After each release a small lever has to return to its front stop by itself. Design the spring for the right-hand lever; 100,000 a year, dry indoor use.

Datum: the lever's pivot axis, x outward from the lever's outer face, y to the rear, z up.

- Torque on the lever: at least 5 N mm at rest, at most 12 N mm after 24.4° of rearward swing.
- Lever: 3.8 mm thick. Its rear edge is upright at y = −0.7 around z = 8.5 and free to be pushed there.
- Support: a round arbor of 4.8 mm on the axis, in a 7.2 mm recess whose floor is at x = 2.6.
- A 1.2 mm slot runs forward from the recess, z = 1.9 to 3.1. At its end, y = −6, z = 2.85, a 1.4 mm hole leads outward into a pocket that is open to x = 5.3.
- The spring must not work its way out of the support.

With 2.6 mm of width beside the lever and an arbor already there, a torsion spring fits best. It is coiled from 0.5 mm spring steel wire and blackened.

About 2.8 turns at 5.7 mm mean diameter give roughly 0.2 N mm per degree. Wound 30° at rest, the spring gives 6 N mm, and at 24.4° of swing 11 N mm. The wire then sees 32 × 11 / (π × 0.5³) = 900 MPa in bending, which hard-drawn spring wire of this size carries.

The swing winds the coil tighter. Its inside shrinks from 5.2 to about 5.1 mm and still clears the 4.8 mm arbor.

One leg rises to z = 8.5 and turns inward as a 4 mm hook behind the lever. The other runs forward in the slot and bends outward into the hole. That tang would have to move 2.3 mm to come out, and the coil has only 0.5 mm of float, so it stays in.

The model, in CadQuery:

```python
"""Right spring, drawn as fitted: wound 30 degrees, with the lever at rest.

It is coiled with its hook 30 degrees further forward: 2.7 turns at 5.9 mm mean diameter.
Here x runs to the rear, y up and z outward, from a point on the pivot axis 0.5 mm outside the lever's outer face.
"""

from math import acos, atan2, cos, degrees, hypot, radians, sin, sqrt
import cadquery as cq

WINDOW_FRONT = 2.9
PIVOT_Y = 8
UPPER_W = 4.4
WIRE, COIL_R, COIL_PITCH, COIL_TURNS = 0.5, 2.85, 0.56, 3
FIXED_LEG = 6
HOOK_UP = 8.5
HOOK_L = 4
HOOK_R = 0.8
TANG_L = 2.8  # the fixed leg's bent end passes through the support: 2.3 mm to come out, against 0.5 mm of float


def polar(radius, angle):
    return radius * cos(radians(angle)), radius * sin(radians(angle))


REST_FACE = WINDOW_FRONT - PIVOT_Y
TIP_BACK = REST_FACE + UPPER_W
HOOK_AT = (TIP_BACK + WIRE / 2, HOOK_UP)
HOOK_LEG = sqrt(hypot(*HOOK_AT) ** 2 - COIL_R**2)
COIL_START = degrees(atan2(HOOK_AT[1], HOOK_AT[0]) + acos(COIL_R / hypot(*HOOK_AT)))
COIL_ANGLE = 360 * COIL_TURNS + 90 - COIL_START
COIL_RISE = COIL_PITCH * COIL_ANGLE / 360


def spring_path():
    """The right spring's wire, from the tip of its hook to the tip of its tang; the coil rises along z from 0."""
    start = cq.Vector(*polar(COIL_R, COIL_START), 0)
    toward_hook = (cq.Vector(*HOOK_AT, 0) - start).normalized()
    knee, bent = start + toward_hook * (HOOK_LEG - HOOK_R), cq.Vector(*HOOK_AT, -HOOK_R)
    coil = cq.Wire.makeHelix(COIL_PITCH, COIL_RISE, COIL_R).rotate(
        cq.Vector(0, 0, 0), cq.Vector(0, 0, 1), COIL_START
    )
    leg_start = cq.Vector(0, COIL_R, COIL_RISE)
    leg_end = cq.Vector(HOOK_R - FIXED_LEG, COIL_R, COIL_RISE)
    bend_end = cq.Vector(-FIXED_LEG, COIL_R, COIL_RISE + HOOK_R)
    return cq.Wire.assembleEdges(
        [
            cq.Edge.makeLine(cq.Vector(*HOOK_AT, -HOOK_L), bent),
            cq.Edge.makeTangentArc(bent, cq.Vector(0, 0, 1), knee),
            cq.Edge.makeLine(knee, start),
            *coil.Edges(),
            cq.Edge.makeLine(leg_start, leg_end),
            cq.Edge.makeTangentArc(leg_end, cq.Vector(-1, 0, 0), bend_end),
            cq.Edge.makeLine(bend_end, cq.Vector(-FIXED_LEG, COIL_R, COIL_RISE + TANG_L)),
        ]
    )


path = spring_path()
result = (
    cq.Workplane("XY", origin=(*HOOK_AT, -HOOK_L))
    .circle(WIRE / 2)
    .sweep(path, transition="transformed")
)
```
